Body of a hand-turned dividing fixture, clamped to a machine table. Datums: its front face, and the spindle's axis 69.85 mm above the table.

- A 44.97 mm journal turns and slides in it. A 58 mm shoulder bears on the front face, a stop collar on the rear face 100 mm back.
- An index disc runs 4.5 mm ahead, with 36 holes of 5 mm, 10° apart, on radius 44 mm.
- One loose 4.97 mm pin locks disc to housing at every whole degree. Its 17 mm head starts 23.5 mm back.
- A mark at the top reads the disc's scale.
- An M12 lock screw, 82 mm back, presses down on the journal with 900 N.
- Four 1.4 x 4 mm grooved rivets hold a nameplate: 44.3 and 92.7 mm back, 38.5° and 76.5° from the top.
- Strap clamps take edges up to 20 mm high.
- Loads: 300 N across the spindle, up to 87 mm ahead; 230 N on the pin.
- Coolant and grit; 3,000 a year.

The part is a bearing, an index plate and a foot in one. Grey iron does all three: it runs well against an oiled steel journal and casts to this shape. It is sand cast with the mould parting on the plane of symmetry and 2° of draft.

The disc steps by 10°, so ten holes 11° apart give the single degrees. They need only a sector, 49.5° to each side of the top. It is 20 mm thick, which leaves 3 mm to the pin's head, and 54 mm in radius, which leaves 7.5 mm of iron outside the holes. Their rear edges are countersunk to lead the pin in.

The barrel is 67 mm across. That clears the pin's head by 2 mm and gives the M12 thread an 11 mm wall. A 32 mm web joins it to a base 111 mm wide and 15.5 mm thick at its edges, so both flanges take the clamps. Two engraved lines form the reading arrow.

The model, in FreeCAD:

```python
"""Housing."""

import FreeCAD as App
import Part
from FreeCAD import Vector
from math import cos, degrees, radians, sin, sqrt, tan

CENTRE_HEIGHT = 69.85
DRILL_POINT = 0.3  # length of a drill's point, in diameters
HOUSING_L, BASE_W, BASE_T, WEB_W, BARREL_D, BORE_D = 100, 111, 15.5, 32, 67, 45
DRAFT = 2  # degrees, on the castings
FOOT_R, NECK_R, ROUND_R = 5, 4, 2  # web to base, web to barrel, top edge of the base
HOUSING_EDGE = 0.8
SECTOR_R, SECTOR_W, SECTOR_FOOT, SECTOR_EDGE, SECTOR_ROOT_R = 54, 20, 8, 1.5, 3
VERNIER_HOLES, VERNIER_PITCH = 10, 11
VERNIER_START = VERNIER_PITCH * (VERNIER_HOLES - 1) / 2  # hole 0, from the top
INDEX_R, INDEX_D, INDEX_EDGE = 44, 5, 0.4  # one hole circle in sector and disc
VERNIER_LEAD = 0.6  # countersink where the pin goes in
ARROW_TIP, ARROW_L, ARROW_ANGLE = 2, 5.5, 15
MARK_W, MARK_DEPTH = 0.7, 0.35  # engraved lines, a 90 degree vee
KNOB_X = 82
KNOB_THREAD_D = 12
PLATE_L = 52
PLATE_W = 26
PLATE_T = 0.5
PLATE_X = 68.5
PLATE_ANGLE = 57.5
RIVET_EDGE = 1.8
RIVET_D = 1.4
RIVET_DEPTH = 4.5
SECTOR_BACK = SECTOR_W + tan(radians(DRAFT)) * (SECTOR_R - SECTOR_EDGE - INDEX_R)
PLATE_MID_R = (BARREL_D + PLATE_T) / 2
VERNIER_ANGLES = [VERNIER_START - VERNIER_PITCH * n for n in range(VERNIER_HOLES)]
RIVET_SITES = [(u * (PLATE_L / 2 - RIVET_EDGE), v * degrees((PLATE_W / 2 - RIVET_EDGE) / PLATE_MID_R))
               for u in (-1, 1) for v in (-1, 1)]  # along the plate, and degrees round it
X, Y, Z = Vector(1, 0, 0), Vector(0, 1, 0), Vector(0, 0, 1)
CENTRE = Vector(0, 0, CENTRE_HEIGHT)


def on_axis(x=0, angle=0):
    """A place on the spindle's axis: z points rearward, x leans by angle from the top toward -y."""
    spindle = App.Placement(CENTRE, App.Rotation(Z, -Y, X, "ZXY"))
    return spindle * App.Placement(Vector(0, 0, x), App.Rotation(Z, angle))


def radial(r, z, angle=0):
    """A place on a round piece, with its z pointing outward."""
    return App.Placement(Vector(), App.Rotation(Z, angle)) * App.Placement(Vector(r, 0, z), App.Rotation(Y, 90))


def rivet_places(r):
    return [on_axis(PLATE_X, PLATE_ANGLE) * radial(r, z, angle) for z, angle in RIVET_SITES]


def drilled(d, depth):
    """A blind hole down from z = 0, with the point of a 118 degree drill."""
    return turned((0, d), (d, d), (d, -depth), (0, -depth - DRILL_POINT * d))


def arc(centre, start, end):
    """Start, middle and end of the shorter arc."""
    middle = centre + (start + end - centre * 2).normalize() * start.distanceToPoint(centre)
    return start, middle, end


def rounded(before, corner, after, r):
    """The arc that rounds a corner between two straight lines."""
    u, v = (before - corner).normalize(), (after - corner).normalize()
    half = u.getAngle(v) / 2
    centre = corner + (u + v).normalize() * (r / sin(half))
    return arc(centre, corner + u * (r / tan(half)), corner + v * (r / tan(half)))


def mirrored(pieces):
    """The same pieces of an outline on the other side of y = 0, in running order."""
    return [tuple(Vector(p.x, -p.y, p.z) for p in reversed(piece)) for piece in reversed(pieces)]


def profile(pieces):
    """A face from corners (point,) and arcs (start, middle, end), joined by straight lines."""
    edges = []
    for piece, following in zip(pieces, pieces[1:] + pieces[:1]):
        if len(piece) == 3:
            edges.append(Part.Arc(*piece).toShape())
        if piece[-1].distanceToPoint(following[0]) > 1e-6:
            edges.append(Part.makeLine(piece[-1], following[0]))
    return Part.Face(Part.Wire(edges))


def turned(*outline):
    """A solid of revolution about z from (diameter, z) corners."""
    return profile([(Vector(d / 2, 0, z),) for d, z in outline]).revolve(Vector(), Z, 360)


def engraved_line(length):
    """What the pointed cutter takes out along x from the origin, in a face at z = 0."""
    vee = profile([(Vector(0, 0, -MARK_DEPTH),), (Vector(0, MARK_W, MARK_DEPTH),), (Vector(0, -MARK_W, MARK_DEPTH),)])
    ends = [Part.makeCone(0, MARK_W, 2 * MARK_DEPTH, Vector(x, 0, -MARK_DEPTH), Z, 180).rotated(Vector(x, 0, 0), Z, turn)
            for x, turn in ((0, 90), (length, -90))]
    return vee.extrude(X * length).fuse(ends).removeSplitter()


def housing_casting():
    """Base, web, barrel and sector. The mould parts at y = 0."""
    slope, barrel_r = tan(radians(DRAFT)), BARREL_D / 2
    foot_z, sector_z = BASE_T + slope * (BASE_W - WEB_W) / 2, CENTRE_HEIGHT + SECTOR_FOOT
    root_x = SECTOR_W + slope * (SECTOR_R - SECTOR_EDGE - barrel_r)

    # sector, with its underside rounded into the barrel
    along = Vector(0, cos(radians(DRAFT)), sin(radians(DRAFT)))
    up = Vector(0, -sin(radians(DRAFT)), cos(radians(DRAFT)))
    root_r = barrel_r + SECTOR_ROOT_R
    height = (SECTOR_FOOT - slope * barrel_r) * cos(radians(DRAFT)) - SECTOR_ROOT_R
    root = CENTRE + along * sqrt(root_r ** 2 - height ** 2) + up * height
    touch = CENTRE + (root - CENTRE) * (barrel_r / root_r)
    side = [arc(root, touch, root + up * SECTOR_ROOT_R), (Vector(0, BARREL_D, sector_z + slope * barrel_r),)]
    barrel = (Vector(0, -touch.y, touch.z), CENTRE - Z * barrel_r, touch)
    sector = profile(side + [(Vector(0, 0, sector_z + BASE_W),)] + mirrored(side) + [barrel])
    sector = sector.extrude(X * (2 * SECTOR_W))

    # rim
    start, end, shoulder, corner, back, edge, front = [Vector(x, r, CENTRE_HEIGHT) for x, r in (
        (0, 0), (HOUSING_L, 0), (HOUSING_L, barrel_r), (root_x, barrel_r),
        (SECTOR_W, SECTOR_R - SECTOR_EDGE), (SECTOR_W - SECTOR_EDGE, SECTOR_R), (0, SECTOR_R))]
    rim = profile([(start,), (end,), (shoulder,), rounded(shoulder, corner, back, SECTOR_ROOT_R),
                   (back,), (edge,), (front,)])
    sector = sector.common(rim.revolve(CENTRE, X, 360)).removeSplitter()

    # base, web and barrel
    sole, top, foot = Vector(0, BASE_W / 2, 0), Vector(0, BASE_W / 2, BASE_T), Vector(0, WEB_W / 2, foot_z)
    neck_r, neck_y = barrel_r + NECK_R, WEB_W / 2 + NECK_R
    neck = CENTRE + Vector(0, neck_y, -sqrt(neck_r ** 2 - neck_y ** 2))
    touch = CENTRE + (neck - CENTRE) * (barrel_r / neck_r)
    side = [(sole,), rounded(sole, top, foot, ROUND_R),
            rounded(top, foot, Vector(0, WEB_W / 2, CENTRE_HEIGHT), FOOT_R),
            arc(neck, neck - Y * NECK_R, touch)]
    barrel = (touch, CENTRE + Z * barrel_r, Vector(0, -touch.y, touch.z))
    body = profile(side + [barrel] + mirrored(side)).extrude(X * HOUSING_L)
    return sector.fuse(body).removeSplitter()


housing = housing_casting()
housing = housing.cut(Part.makeCylinder(BORE_D / 2, HOUSING_L, CENTRE, X)).removeSplitter()
rear = [e for e in housing.Edges if e.BoundBox.XMin > HOUSING_L - 0.01]
front_bore = [e for e in housing.Edges if e.BoundBox.XMax < 0.01
              and isinstance(e.Curve, Part.Circle) and abs(e.Curve.Radius - BORE_D / 2) < 0.01]
housing = housing.makeChamfer(HOUSING_EDGE, rear + front_bore)

index_hole = turned((0, SECTOR_BACK + VERNIER_LEAD), (INDEX_D + 4 * VERNIER_LEAD, SECTOR_BACK + VERNIER_LEAD),
                    (INDEX_D, SECTOR_BACK - VERNIER_LEAD), (INDEX_D, INDEX_EDGE),
                    (INDEX_D + 2 * INDEX_EDGE, 0), (0, 0))
index_hole.translate(Vector(INDEX_R, 0, 0))
housing = housing.cut([index_hole.transformed(on_axis(0, angle).toMatrix()) for angle in VERNIER_ANGLES])
housing = housing.cut(Part.makeCylinder(KNOB_THREAD_D / 2, BARREL_D, Vector(KNOB_X, 0, CENTRE_HEIGHT)))
rivet_hole = drilled(RIVET_D, RIVET_DEPTH)
housing = housing.cut([rivet_hole.transformed(place.toMatrix()) for place in rivet_places(BARREL_D / 2)])
for side in (-1, 1):  # the reading mark
    place = App.Placement(Vector(ARROW_TIP, 0, CENTRE_HEIGHT + SECTOR_R), App.Rotation(Z, side * ARROW_ANGLE))
    housing = housing.cut(engraved_line(ARROW_L).transformed(place.toMatrix())).removeSplitter()

result = housing
Part.show(result)
```
